A welding torch with a collision sensor has to be fixed to a robot's tool flange. Distances run outward from the flange's face, which is the end of its spigot.

- Tool flange: 62 mm spigot, 3 mm high; eight M4 threads on a 56 mm circle, 22.5° off the x axis; a 4 mm dowel on the x axis at 28 mm radius, standing 5 mm out; 50 mm hole.
- A fixed housing with a shaft seal, 95 mm across, lies 5 mm behind the face.
- Sensor: mounting face at 72 mm, flange 96 mm across, six M4 × 20 screws through 10 mm of flange on an 86 mm circle, 30° off the x axis. Its 70 mm spigot reaches 40 mm back toward the robot.
- A 22 mm torch cable runs through the middle.
- A 4 mm zero key along a radius, on the -x side, reads against the housing.
- Torch and sensor weigh 1.7 kg; emergency stops triple that.
- Spatter and heat. 300 a year.

All the interfaces are round and on one axis, so the mount is a cup turned from 6061-T6 tube; spatter and heat rule out plastic.

The floor is 10 mm thick with a 44 mm hole for the cable. Eight screws go in from the open end, and their heads fit inside the 70 mm bore. That bore also centres the sensor, whose spigot ends 22 mm above the floor, leaving the cable room to enter.

The body is 98 mm across, which gives a 14 mm wall: enough for M4 threads 12 deep on the 86 mm circle. Strength is no issue, as 1.7 kg × 3 is only 50 N.

A 62 mm recess, 2.5 mm deep, centres the mount on the flange's spigot, and a 4 mm reamed hole takes the dowel. The rim round the recess grows to 104 mm. It covers the 95 mm seal from spatter, with a gap of 2.5 mm, and carries the zero notch.

The model, in CadQuery:

```python
"""Torch mount."""

import math
import cadquery as cq

CLEAR = {3: 3.4, 4: 4.5, 5: 5.5, 6: 6.6, 8: 9, 10: 11}  # ISO 273 medium
DRILL_POINT = 140
LEAD_IN = 0.5
MARK = (4, 2)  # zero notches: width, depth


def polar(r, degrees):
    return r * math.cos(math.radians(degrees)), r * math.sin(math.radians(degrees))


def circle(count, pcd):
    """A bolt circle; the holes straddle the x axis."""
    return [polar(pcd / 2, 180 / count + 360 * k / count) for k in range(count)]


TOOL_SPIGOT_D = 62
TOOL_PCD = 56
MOUNT_D, MOUNT_L, MOUNT_BORE, MOUNT_FLOOR, MOUNT_COLLAR = 98, 72, 70, 10, (104, -2.5, 9)
MOUNT_EYE = 44
MOUNT_MARK = (44, 55)


def turned(points):
    """The solid of a closed profile (r, z) about z."""
    return cq.Workplane("XZ").polyline(points).close().revolve(360, (0, 0), (0, 1))


def drill(d, depth, pilot, drilled):
    """The cut of a tapped or reamed hole, down from the origin."""
    tip = drilled + pilot / 2 / math.tan(math.radians(DRILL_POINT / 2))
    return turned([(0, 0.1), (d / 2, 0.1), (d / 2, -depth), (pilot / 2, -depth), (pilot / 2, -drilled), (0, -tip)])


eye, spigot, bore, body = MOUNT_EYE / 2, TOOL_SPIGOT_D / 2, MOUNT_BORE / 2, MOUNT_D / 2
collar, bottom, top = MOUNT_COLLAR[0] / 2, MOUNT_COLLAR[1], MOUNT_COLLAR[2]

result = turned([
    (eye, 1), (eye + 1, 0),
    (spigot, 0), (spigot, bottom + LEAD_IN), (spigot + LEAD_IN, bottom),
    (collar - 1, bottom), (collar, bottom + 1),
    (collar, top - 1), (collar - 1, top),
    (body, top), (body, MOUNT_L - 1.5), (body - 1.5, MOUNT_L),
    (bore + LEAD_IN, MOUNT_L), (bore, MOUNT_L - LEAD_IN),
    (bore, MOUNT_FLOOR), (eye + 1, MOUNT_FLOOR), (eye, MOUNT_FLOOR - 1),
])

# Clearance holes through the floor
holes = (
    cq.Workplane("XY", origin=(0, 0, -1))
    .pushPoints(circle(8, TOOL_PCD))
    .circle(CLEAR[4] / 2)
    .extrude(MOUNT_FLOOR + 2)
)
result = result.cut(holes)

# Reamed pin hole, from below
pin = drill(4, 6, 3.8, 7).rotate((0, 0, 0), (1, 0, 0), 180)
result = result.cut(pin.translate((TOOL_PCD / 2, 0, 0)))

# M4 sensor taps in the top face
tap = drill(4, 12, 3.3, 14.1)
for x, y in circle(6, 86):
    result = result.cut(tap.translate((x, y, MOUNT_L)))

# Zero notch in the underside of the collar
inner, outer = MOUNT_MARK
notch = (
    cq.Workplane("XY", origin=(-(inner + outer) / 2, 0, bottom - 1))
    .slot2D(outer - inner + MARK[0], MARK[0])
    .extrude(MARK[1] + 1)
)
result = result.cut(notch)
```
